Cooling air enters a robot's body through its right cheek, where the 3 mm plastic nose has a cut-out that runs out at its rear edge. From the centre line and the floor, the cut-out's corners are at y, z = (163, 371), (161, 250), (149, 207), (210, 150) and (210, 346), rounded to 6 mm; x runs aft from the drive axle, and the nose ends at x −100.

A piece is needed that turns this gap into a neat recess with an air opening, backed by a separate screen. The side panel starts 0.6 mm behind the nose. The nose is slid rearward onto it, and between z 245 and 315 the two skins must then lie level. Sixty a year, painted in the body's colour.

The piece must follow a doubly curved skin, and sixty a year would not repay a mould. Nylon powder printing gives the shape directly, and PA12 can be painted in the body's colour.

A rim 5 mm wide borders the cut-out, except at its open rear edge, and follows the nose's inside with 0.2 mm left for glue. The recess ends in a 3 mm back wall at x −100, level with the nose's edge. The slot in it is up to 134 mm tall and narrow, about 1,240 mm² in area, with flat wall beside it for the screen.

To keep the skins level, a lip 2.5 mm thick reaches 10 mm rearward under the side panel, over the 70 mm of height asked for. It leans inward by 8°, so its tip finds the panel's inside as the nose slides home.

The strip of back wall outside the slot carries this lip, and it sets the slot's width. The slot's outer corners lie at y 181, z 350 and at y 174, z 222, which leaves over 3 mm of wall all along. Corners at y 185 and 177 would give a slot of about 1,700 mm², but too weak a strip: 0.8 mm wide at the upper corner's rear face, with the slot breaking out of the edge at the front face, and 1 to 3 mm wide at the lower corner.

The part in CadQuery (millimetres):

```python
"""Right intake."""

import math
import cadquery as cq

SIDES = (-1, 1)  # left, right
SHELL_ROWS = [
    (-236, 44, 24, 248, 278, 304, 70, 75),
    (-236, 60, 32, 220, 278, 320, 70, 78),
    (-232, 74, 40, 188, 280, 338, 68, 82),
    (-216, 93, 48, 150, 284, 358, 66, 85),
    (-186, 119, 62, 143, 290, 377, 60, 86),
    (-149, 152, 82, 141, 296, 393, 58, 87),
    (-113, 189, 101, 139, 304, 406, 62, 88),
    (-78, 197, 102, 137, 310, 419, 76, 89),
    (-51, 198, 102, 136, 310, 431, 80, 90),
    (-39, 198, 102, 135, 310, 410, 80, 87),
    (-20, 198, 102, 134, 310, 410, 80, 86),
    (15, 198, 102, 132, 310, 410, 80, 86),
    (68, 198, 102, 129, 310, 410, 81, 86),
    (135, 198, 102, 125, 310, 410, 82, 86),
    (205, 198, 102, 123, 310, 410, 82, 86),
    (275, 197, 102, 127, 310, 409, 80, 86),
    (340, 187, 100, 146, 310, 407, 74, 86),
    (398, 169, 95, 177, 310, 405, 72, 84),
    (446, 144, 84, 211, 310, 402, 70, 82),
    (478, 119, 70, 242, 310, 384, 70, 80),
    (488, 104, 62, 262, 310, 360, 72, 78),
    (488, 90, 56, 276, 310, 344, 76, 78),
]
NOSE_ROWS = (0, 8)
SHELL_WALL = 3
GLUE_LINE = 0.2
NOSE_SEAM_X = -100
ROUTER_R = 6
SHELL_DRAFT = 1.5  # degrees, where a flank meets the flat top and bottom
INTAKE = [(163, 371), (161, 250), (149, 207), (210, 150), (210, 346)]  # y, z of the recess in each cheek
INTAKE_SLOT = [(168, 356), (168, 228), (174, 222), (181, 350)]  # leaves over 3 of back wall outside it, which carries the lip
SCOOP_RIM, SCOOP_BACK, SCOOP_LENGTH = 5, 3, 80
LAP_T = 2.5
LAP_L = 10
INTAKE_LIP, INTAKE_LIP_LEAN = (245, 315), 8  # foot and top of the lip that reaches under a side panel; degrees of lead-in


def polar(radius, angle):
    return radius * math.cos(math.radians(angle)), radius * math.sin(math.radians(angle))


def shell_row(run):
    """The shell's sizes at a place along the guide rows, which steer it as a spline's control points do."""
    beyond = lambda last, before: [2 * a - b for a, b in zip(last, before)]
    rows = [beyond(*SHELL_ROWS[:2]), *SHELL_ROWS, beyond(*SHELL_ROWS[:-3:-1])]
    k = min(max(int(run), 0), len(SHELL_ROWS) - 2)
    t = run - k
    weights = ((1 - t) ** 3, 3 * t ** 3 - 6 * t * t + 4, -3 * t ** 3 + 3 * t * t + 3 * t + 1, t ** 3)
    return [sum(w * v for w, v in zip(weights, column)) / 6 for column in zip(*rows[k:k + 4])]


def shell_point(run, rise):
    """A point of the right flank: rise is -1 at the flat bottom, 0 at the widest line and 1 at the flat top."""
    x, half, flat, bottom, widest, top, below, above = shell_row(run)
    z, full = (top, above / 100) if rise > 0 else (bottom, below / 100)
    t = abs(rise)
    b1, b2, b3 = 3 * t * (1 - t) ** 2, 3 * t * t * (1 - t), t ** 3
    draft = math.copysign((half - flat) * full * math.tan(math.radians(SHELL_DRAFT)), rise)
    return cq.Vector(x, half + (flat - half) * (b2 * (1 - full) + b3), widest + (z - widest) * (b1 * full + b2 + b3) - b2 * draft)


def shell_inward(run, rise, step=1e-3):
    along = shell_point(run + step, rise) - shell_point(run - step, rise)
    return along.cross(shell_point(run, rise + step) - shell_point(run, rise - step)).normalized()


def shell_section(run, depth, flat):
    """The outline at that depth under the skin; flat draws it into one plane, to end a loft."""
    under = lambda rise: shell_point(run, rise) + shell_inward(run, rise) * depth
    right = [under(k / 8) for k in range(-8, 9)]
    if flat:
        right = [cq.Vector(right[8].x, p.y, p.z) for p in right]
    left = [cq.Vector(p.x, -p.y, p.z) for p in right]
    ends = [(under(end) - under(end * 0.999)) * (end / 0.008) for end in SIDES]
    flank = lambda points, way: cq.Edge.makeSpline(
        points, tangents=[cq.Vector(0, way * end.y, end.z) for end in ends], parameters=list(range(17)), scale=False
    )
    return cq.Wire.assembleEdges(
        [flank(right, 1), cq.Edge.makeLine(right[-1], left[-1]), flank(left, -1), cq.Edge.makeLine(left[0], right[0])]
    )


def skin(rows, depth=0):
    """The body between two guide rows, that far under the shell's outside."""
    count = 3 * (rows[1] - rows[0])
    return cq.Solid.makeLoft([shell_section(rows[0] + k / 3, depth, k in (0, count)) for k in range(count + 1)])


def scoop(body, corners, slot, back_x, way):
    """A recess that is bonded behind a cut-out of the shell; it opens from its back wall at back_x toward way."""
    outline = cq.Sketch().polygon(corners + corners[:1]).vertices().fillet(ROUTER_R)
    back = cq.Workplane("YZ", origin=(back_x, 0, 0))
    room = back.placeSketch(outline).extrude(way * SCOOP_LENGTH, combine=False)
    rim = (
        room.faces(">X" if way < 0 else "<X")
        .wires()
        .toPending()
        .offset2D(SCOOP_RIM)
        .extrude(way * SCOOP_LENGTH, combine=False)
    )
    opening = cq.Workplane("YZ", origin=(back_x, 0, 0)).polyline(slot).close().extrude(way * SCOOP_BACK)
    return rim.intersect(cq.Workplane(obj=body)).cut(room.translate((way * SCOOP_BACK, 0, 0))).cut(opening)


def make_right_intake():
    body = skin(NOSE_ROWS, SHELL_WALL + GLUE_LINE)
    recess = scoop(body, INTAKE, INTAKE_SLOT, NOSE_SEAM_X, -1)
    foot, top = INTAKE_LIP
    back = (
        cq.Workplane("XY", origin=(NOSE_SEAM_X - SCOOP_BACK, 0, foot))
        .box(SCOOP_BACK, 300, top - foot, centered=False)
        .intersect(cq.Workplane(obj=body))
        .faces(">X")
        .val()
    )
    strip = back.cut(back.moved(cq.Location(cq.Vector(0, -LAP_T, 0)))).Faces()[0]
    lip = cq.Solid.extrudeLinear(strip, cq.Vector(*polar(LAP_L, -INTAKE_LIP_LEAN), 0))
    return recess.union(cq.Workplane(obj=lip))


result = make_right_intake()
```
